The head of an indoor robot pans 45° to each side, driven by a 9 mm wide HTD 3M belt at a 1:3 reduction from a 16-tooth motor pulley. This part turns the neck with up to 1.5 N m, and also has to end the travel and mark the zero. Heights count from the top of the fixed neck plate. The belt's middle is at 16 mm. The neck shaft is 28 mm thick, with two opposite radial M4 threads at 31 mm. On the side away from the motor, the 4 mm plate has a curved slot 7 mm wide at a radius of 40 mm, for a 6 x 30 mm steel pin. At a radius of 54 mm a sensor for a 6 x 3 mm magnet stands 3.5 mm high in a nut 4 mm high, and bolt heads at 27 mm stand 2.2 mm high. 150 a year.

Three jobs in one piece keep zero, stop and teeth in step, and 150 a year suits laser-sintered PA12, which needs no tool for such a shape. The load is light: 1.5 N m on the 22.9 mm pitch radius of 48 teeth is 65 N in the belt.

The rim gives the belt 10 mm between two 1.5 mm flanges. A 40 mm hub with a 28.2 mm bore slides over the shaft. Two M4 screws, sunk 1 mm into the hub, drive it with about 54 N each.

Below the rim a 4.5 mm arm reaches out over the slot and the sensor. Its underside is 5 mm above the plate, clear of the bolt heads and 1.5 mm from the sensor. The magnet sits flush in that face. The stop pin is pressed into a 16 mm boss, 21.5 mm long, and projects 8.5 mm, of which 3.5 mm stand in the slot, so the long grip in plastic takes the knock of the end stop.

The part in build123d (millimetres):

```python
"""Neck pulley. With an arm for the stop pin and the home magnet. Here z counts from the floor: the top of the neck plate is at z = 1049."""

import math
from build123d import *

PAN_TEETH = (16, 48)
BELT_PITCH = 3
BELT_WIDTH = 9
PAN_CENTRES = 54.86
BELT_Z = 1065
SHAFT_D = 28
PULLEY_SCREW_Z, STOP_RADIUS, STOP_PIN, HOME_RADIUS = 1080, 40, (6, 30), 54
PLATE_T = 4
MAST_TOP = 1045
UP = (0, 0, 1)
SIDES = (-1, 1)


def at(point, way=UP):
    """A place whose z points the given way."""
    return Plane(point, (0, 1, 0) if abs(way[0]) == 1 else (1, 0, 0), way).location


def pegs(d, length, places, mode=Mode.ADD):
    """Round bars that run down from each place, as a screw's shank does; a negative length runs up."""
    with Locations(*places):
        Cylinder(d / 2, abs(length), align=(Align.CENTER, Align.CENTER, Align.MAX if length > 0 else Align.MIN), mode=mode)


def holes(d, depth, places):
    pegs(d, depth, places, Mode.SUBTRACT)


NECK_PLATE_TOP = MAST_TOP + PLATE_T
pulley_screws = [at((s * (SHAFT_D / 2 + 5), 0, PULLEY_SCREW_Z), (s, 0, 0)) for s in SIDES]
stop_pin = Pos(0, STOP_RADIUS, MAST_TOP + 0.5 + STOP_PIN[1])
PAN_RADII = [teeth * BELT_PITCH / (2 * math.pi) for teeth in PAN_TEETH]
BELT_LAND = 0.38


def belt_point(s, out):
    """The point s along the belt from where it leaves the motor's pulley, out beyond its pitch line; x runs from the motor to the neck."""
    r1, r2 = PAN_RADII
    a = math.asin((r1 - r2) / PAN_CENTRES)
    run, wrap = PAN_CENTRES * math.cos(a), r2 * (math.pi - 2 * a)
    if s < run:
        return (r1 + out) * math.sin(a) + s * math.cos(a), (r1 + out) * math.cos(a) - s * math.sin(a)
    if s < run + wrap:
        t = math.pi / 2 - a - (s - run) / r2
        return PAN_CENTRES + (r2 + out) * math.cos(t), (r2 + out) * math.sin(t)
    s -= run + wrap
    if s < run:
        return PAN_CENTRES + (r2 + out) * math.sin(a) - s * math.cos(a), -(r2 + out) * math.cos(a) - s * math.sin(a)
    t = a - math.pi / 2 - (s - run) / r1
    return (r1 + out) * math.cos(t), (r1 + out) * math.sin(t)


def toothed_rim(which, tooth):
    """A pulley's teeth between two flanges, in step with that tooth of the belt."""
    r, half = PAN_RADII[which] - BELT_LAND, BELT_WIDTH / 2 + 0.5
    x, y = belt_point((tooth + 0.5) * BELT_PITCH, 0)
    with BuildSketch(Plane.XY.offset(BELT_Z)) as rim:
        Circle(r)
        with PolarLocations(r - 0.2, PAN_TEETH[which], 90 + math.degrees(math.atan2(y, x - which * PAN_CENTRES))):
            Circle(1.02, mode=Mode.SUBTRACT)
    extrude(rim.sketch, half, both=True)
    pegs(2 * r + 5, 1.5, [Pos(0, 0, BELT_Z + half + 1.5), Pos(0, 0, BELT_Z - half)])


MAGNET_SEAT = Pos(0, HOME_RADIUS, NECK_PLATE_TOP + 5)

z = MAGNET_SEAT.position.Z
with BuildPart() as pulley:
    toothed_rim(1, 30)
    pegs(SHAFT_D + 12, PULLEY_SCREW_Z + 7 - z, [Pos(0, 0, PULLEY_SCREW_Z + 7)])
    with BuildSketch(Plane.XY.offset(z)) as arm:
        Polygon((-19, 0), (19, 0), (16, STOP_RADIUS - 4), (7, HOME_RADIUS + 7), (-7, HOME_RADIUS + 7), (-16, STOP_RADIUS - 4), align=None)
        fillet(arm.vertices().filter_by_position(Axis.Y, 1, 100), 6)
    extrude(amount=4.5)
    pegs(16, stop_pin.position.Z - z, [stop_pin])
    holes(*STOP_PIN, [stop_pin])
    holes(6.1, -3, [MAGNET_SEAT])
    holes(SHAFT_D + 0.2, 40, [Pos(0, 0, PULLEY_SCREW_Z + 7)])
    holes(4.5, 8, pulley_screws)
    holes(8, -3, pulley_screws)

result = pulley.part
```
